This piece turns on a welding arm's vertical waist axis and carries the shoulder drive. Datum: that axis and the foot's face. Below is a reducer: 199 mm pilot, 8 mm high, fourteen M8 on 233 mm. A 70 mm cable pipe with a 70 x 85 x 8 seal enters from below. The shoulder axis lies 75 mm ahead, 131 mm up. Its reducer seats 78 mm right (pilot 160 x 30 mm, twelve M8 on 175 mm), its 130 mm square motor 28 mm right (pilot 110 mm, four M8 on 145 mm). A motor cap needs four M4 on 183 mm, 70 mm left. Behind the axis, a spool post takes two M8 (64 back; 40, 68 left) and cable brackets four M6 (58 back; 46, 68 right; 52, 72 back; 6 left). A V-ring for a 250 mm shaft sits round the foot's lowest 6 mm, its lip on the fixed housing below. Each reducer needs a grease outlet with an M6 plug: the waist's 90 mm behind the axis, the shoulder's on top of the barrel, 38 mm right; the shoulder's new grease comes in through the upper arm's hub. A fixed rear stop, 138 to 153 mm out, up to 25 mm high, yields at 21 kN. Fifty a year, outdoors.

Everything here sits close to the waist axis, so mass costs the drive little. Cast iron gives stiffness and good threads, and sand casting forms foot, pedestal and barrel in one piece without dies.

The barrel is 200 mm across and lies on the shoulder axis. The mould parts across that axis, with 1.5° of draft both ways, and one core forms the 172 mm motor room. An 18 mm wall parts motor and reducer; the motor's pilot runs right through it, so one set-up can bore both pilots.

The foot is 256 mm across and 34 mm thick. It is bored for reducer pilot and seal, then 74 mm through for the cables. A flat land behind the axis takes the post and brackets. A 48 mm hole in the barrel's rear lets the motor's cables in. It lets rain in too, and without a drain water would stand 62 mm deep in the room, 41 mm up the motor. So a groove 8 mm wide and 6 mm deep is milled across the barrel's left face, and lets the water out behind the motor cap's rim. It lies 30 mm ahead of the barrel's lowest point, where the foot would block it. The cap reaches 9 mm lower inside than the room and keeps a puddle up to 4 mm deep, 26 mm below the motor.

A 22 mm wide lug at the front meets the stop. Even its 28 mm beside the foot alone, at 21 kN on a 17.5 mm lever, sees 163 MPa, below the 195 or so that common GJL-250 iron keeps at this thickness.

The part in build123d (millimetres):

```python
"""Turret. x points ahead, y up and z right; the waist axis is x = z = 0, and y = 0 is the arm's seat, 319 below the foot's face."""

import math
from collections import namedtuple
from build123d import *

def circle(count, across, first=0, about=(0, 0)):
    """Points on a bolt circle: evenly spaced, or at the angles listed."""
    angles = [first + 360 * k / count for k in range(count)] if isinstance(count, int) else count
    return [(about[0] + across / 2 * math.cos(math.radians(a)), about[1] + across / 2 * math.sin(math.radians(a))) for a in angles]


SHOULDER = (75, 450)  # J2, ahead of J1 and above the seat
PITCH = {3: 0.5, 4: 0.7, 5: 0.8, 6: 1, 8: 1.25, 10: 1.5, 12: 1.75, 16: 2}
DRAFT, CAST_STOCK = 1.5, 3
GREASE_PLUG = (6, 6)
Motor = namedtuple("Motor", "frame corner pilot bolts screw flange shaft reach key stator brake encoder socket")
MOTORS = {
    130: Motor(130, 165, 110, 145, 8, 12, 19, 40, 6, 100, 38, 32, 28),
    90: Motor(90, 114, 80, 100, 6, 8, 14, 42, 5, 92, 36, 28, 62),
    60: Motor(60, 80, 50, 70, 4, 6, 9, 20, 3, 48, 24, 18, 24),
    40: Motor(40, 54, 30, 46, 3, 5, 8, 22, 0, 62, 26, 20, 0),
}
Reducer = namedtuple("Reducer", "flange thick pilot back front output face bolts screw out_bolts out_screw sleeve dowels cranks", defaults=[()])
WAIST_RV = Reducer(250, 20, 199, 8, 52, 176, 58, circle(14, 233, 90), 8, circle(9, 142, 20), 12, 98, [], circle(3, 142))  # grease passes along its three crankshafts
SHOULDER_RV = Reducer(189, 20, 160, 30, 34, 140, 42, circle(12, 175, 15), 8, circle(16, 112), 10, 36, circle(1, 70))
WAIST_SEAL = (70, 85, 8)
WAIST_WEB = (241, 261)
WAIST_VENT = [(-90, 0)]
V_RING, V_RING_Z = (WAIST_RV.flange, 6.5, 6), 325  # type VL, on the turret's foot, its lip on the housing's rim: shaft, section, body; its back
WAIST_LUG = (153, 22)
FOOT_Y, FOOT_D, FOOT_TOP, FOOT_LAND = WAIST_WEB[1] + WAIST_RV.face, 256, 353, (-40, 349)
BARREL_D, BARREL_Z, BARREL_ROOM, SHOULDER_WALL = 200, (-70, 78), 172, (28, 46)
PEDESTAL = [(38, 340), (104, 340), (150, 392), (38, 392)]
TURRET_WINDOW, TURRET_BORE = 48, 74
SHOULDER_VENT = (SHOULDER[1] + 99, [(SHOULDER[0], 38)])  # old grease leaves here while new is pumped in at the hub: mouth, place
SHOULDER_CAP_SCREWS = circle(4, 183, 45)
ROOM_DRAIN, ROOM_DRAIN_AT = (8, 20, 6), (SHOULDER[0] + 30, 363)  # a groove behind the motor cap's rim, ahead of where the foot would block it: wide, long, deep
SPOOL_AT = (-64, 530)
POST_SCREWS = [(SPOOL_AT[0], -40), (SPOOL_AT[0], -68)]
LOOM_BRACKET_SCREWS = [(-58, 46), (-58, 68)]
TWIST_BRACKET_SCREWS = [(-52, -6), (-72, -6)]
CUT = Mode.SUBTRACT
AXES = {"X": Vector(1, 0, 0), "Y": Vector(0, 1, 0), "Z": Vector(0, 0, 1)}
PLANES = {"X": Plane.YZ, "Y": Plane.XZ, "Z": Plane.XY}
ORIGIN = [(0, 0)]


def station(axis, level, point=(0, 0), way=1):
    """A frame on that level whose z points along the axis, or against it."""
    u, v = point
    origin = {"X": (level, u, v), "Y": (u, level, v), "Z": (u, v, level)}[axis]
    return Plane(origin, x_dir=AXES["Y" if axis == "X" else "X"], z_dir=AXES[axis] * way).location


def outline(points):
    """A polygon; a third number rounds that corner."""
    area = sum(p[0] * q[1] - p[1] * q[0] for p, q in zip(points, points[1:] + points[:1]))
    with BuildSketch(mode=Mode.PRIVATE) as sketch:
        Polygon(*[p[:2] for p in points[::1 if area > 0 else -1]], align=None)
        for radius in sorted({p[2] for p in points if len(p) > 2 and p[2]}):
            fillet([v for v in sketch.vertices() if any(p[2:] == (radius,) and math.dist(p[:2], (v.X, v.Y)) < 1e-4 for p in points)], radius)
    return sketch.sketch


def oblong(wide, high, radius=0, at=ORIGIN):
    with BuildSketch(mode=Mode.PRIVATE) as sketch:
        with Locations(*at):
            RectangleRounded(wide, high, radius) if radius else Rectangle(wide, high)
    return sketch.sketch


def discs(across, at=ORIGIN):
    with BuildSketch(mode=Mode.PRIVATE) as sketch:
        with Locations(*at):
            Circle(across / 2)
    return sketch.sketch


def prism(sketch, a, b, axis="Z", mode=Mode.ADD, taper=0):
    return extrude(Pos(AXES[axis] * a) * (PLANES[axis] * sketch), abs(b - a), dir=AXES[axis] * math.copysign(1, b - a), taper=taper, mode=mode)


def drafted(sketch, low, high, parting=0, mode=Mode.ADD):
    """A cast prism along z, which narrows both ways from the parting."""
    for end in (low, high):
        if end != parting:
            face = sketch.face()
            narrow = Face(face.outer_wire().offset_2d(-abs(end - parting) * math.tan(math.radians(DRAFT)), kind=Kind.INTERSECTION))
            loft([Pos(0, 0, parting) * face, Pos(0, 0, end) * narrow], ruled=True, mode=mode)


def boss(across, root, face, at=ORIGIN, axis="Z", draft=DRAFT, mode=Mode.ADD):
    """A cast round boss, of that size at its face."""
    with Locations(*[station(axis, root, p, math.copysign(1, face - root)) for p in at]):
        Cone(across / 2 + abs(face - root) * math.tan(math.radians(draft)), across / 2, abs(face - root), align=(Align.CENTER, Align.CENTER, Align.MIN), mode=mode)


def rod(across, a, b, at=ORIGIN, axis="Z", mode=Mode.ADD, on=Location()):
    with Locations(*[on * station(axis, (a + b) / 2, p) for p in at]):
        Cylinder(across / 2, abs(b - a), mode=mode)


def drill(across, a, b, at=ORIGIN, axis="Z", on=Location()):
    rod(across, a, b, at, axis, CUT, on)


def seat(across, mouth, floor, at=ORIGIN, axis="Z", lead=0.5):
    """A bore that fits, with its lead-in chamfer."""
    drill(across, mouth, floor, at, axis)
    boss(across, mouth, mouth + math.copysign(lead, floor - mouth), at, axis, 45, CUT)


def tap(size, mouth, end, at=ORIGIN, axis="Z", on=Location()):
    """A blind thread; its core hole goes three pitches deeper."""
    drill(size, mouth, end, at, axis, on)
    drill(size - PITCH[size], end, end + math.copysign(3 * PITCH[size], end - mouth), at, axis, on)


def grease_way(mouth, end, at, axis):
    """A drilled passage, tapped for its plug."""
    size, long = GREASE_PLUG
    drill(size, mouth - math.copysign(1, end - mouth), mouth + math.copysign(long + 2, end - mouth), at, axis)
    drill(size - PITCH[size], mouth, end, at, axis)


def chamfered(profile):
    """A profile as (radius, z) points, its chamfers drawn out."""
    points, out = [Vector(p[0] / 2, p[1]) for p in profile], []
    for k, (here, given) in enumerate(zip(points, profile)):
        ends = [here + (points[(k + step) % len(points)] - here).normalized() * given[2] for step in (-1, 1)] if len(given) > 2 else [here]
        out += [(p.X, p.Y) for p in ends]
    return out


def moved(points, by):
    return [(p[0] + by[0], p[1] + by[1]) for p in points]


def motor_bolts(size):
    return circle(4, MOTORS[size].bolts, 45)


def turret_foot(bottom, across):
    with BuildPart() as foot:
        drafted(oblong(2 * across, FOOT_TOP - bottom, at=[(0, (FOOT_TOP + bottom) / 2)]), -across, across)
        rod(across, bottom - 1, FOOT_TOP + 1, axis="Y", mode=Mode.INTERSECT)
    return foot.part


def barrel(across, ends, at):
    """A joint's barrel, widest at the parting."""
    lean = 2 * math.tan(math.radians(DRAFT))
    revolve(Pos(*at) * (Plane.XZ * outline(chamfered([(0, ends[1]), (across - lean * ends[1], ends[1]), (across, 0), (across + lean * ends[0], ends[0]), (0, ends[0])]))), Axis((*at, 0), (0, 0, 1)))


def turret_outside(stock=0):
    foot, (tip, wide), under = turret_foot(FOOT_Y - 6, FOOT_D), WAIST_LUG, V_RING_Z - CAST_STOCK
    with BuildPart() as turret:
        add(foot)
        barrel(BARREL_D, (BARREL_Z[0] - stock, BARREL_Z[1] + stock), SHOULDER)
        drafted(outline(PEDESTAL), BARREL_Z[0] + 8, BARREL_Z[1] - 8)
        drafted(outline([(FOOT_D / 2 - 30, under), (tip, under), (tip, PEDESTAL[2][1]), (FOOT_D / 2 - 30, PEDESTAL[2][1])]), -wide / 2, wide / 2)
    return turret.part


def shoulder_motor_seat():
    return oblong(MOTORS[130].frame + 6, MOTORS[130].frame + 6, 26, [SHOULDER])


outside, motor = turret_outside(), MOTORS[130]
with BuildPart() as turret:
    add(outside)
    drill(BARREL_ROOM, BARREL_Z[0], SHOULDER_WALL[0] - CAST_STOCK, [SHOULDER])
    prism(shoulder_motor_seat(), SHOULDER_WALL[0] - CAST_STOCK, SHOULDER_WALL[0], mode=CUT)
    drill(TURRET_WINDOW, -BARREL_D / 2, SHOULDER[0], [(SHOULDER[1], 0)], "X")
    # waist face
    drill(FOOT_D + 2, FOOT_Y - 10, FOOT_Y, axis="Y")
    prism(discs(2 * WAIST_LUG[0] + 10) - discs(V_RING[0]), FOOT_Y, V_RING_Z, "Y", CUT)  # the V-ring's seat and the lug's underside
    seat(WAIST_RV.pilot, FOOT_Y, FOOT_Y + WAIST_RV.back + 1, axis="Y")
    seat(WAIST_SEAL[1], FOOT_Y + WAIST_RV.back + 1, FOOT_Y + WAIST_RV.back + 1 + WAIST_SEAL[2], axis="Y")
    drill(TURRET_BORE, FOOT_Y, FOOT_TOP + 1, axis="Y")
    tap(WAIST_RV.screw, FOOT_Y, FOOT_Y + 17, WAIST_RV.bolts, "Y")
    # land for the spool post, the loom's brackets and the waist's grease outlet
    prism(oblong(100, FOOT_D, at=[(FOOT_LAND[0] - 50, 0)]), FOOT_LAND[1], FOOT_TOP + 1, "Y", CUT)
    tap(8, FOOT_LAND[1], FOOT_LAND[1] - 12, POST_SCREWS, "Y")
    tap(6, FOOT_LAND[1], FOOT_LAND[1] - 12, LOOM_BRACKET_SCREWS + TWIST_BRACKET_SCREWS, "Y")
    grease_way(FOOT_LAND[1], FOOT_Y, WAIST_VENT, "Y")
    # shoulder faces
    seat(SHOULDER_RV.pilot, BARREL_Z[1], SHOULDER_WALL[1], [SHOULDER])
    drill(motor.pilot, *SHOULDER_WALL, [SHOULDER])
    tap(SHOULDER_RV.screw, BARREL_Z[1], BARREL_Z[1] - 17, moved(SHOULDER_RV.bolts, SHOULDER))
    drill(motor.screw, *SHOULDER_WALL, moved(motor_bolts(130), SHOULDER))
    grease_way(SHOULDER_VENT[0], SHOULDER[1], SHOULDER_VENT[1], "Y")
    tap(4, BARREL_Z[0], BARREL_Z[0] + 10, moved(SHOULDER_CAP_SCREWS, SHOULDER))
    prism(oblong(*ROOM_DRAIN[:2], at=[ROOM_DRAIN_AT]), BARREL_Z[0], BARREL_Z[0] + ROOM_DRAIN[2], mode=CUT)  # lets out the rain that enters by the cables' hole

result = turret.part
```
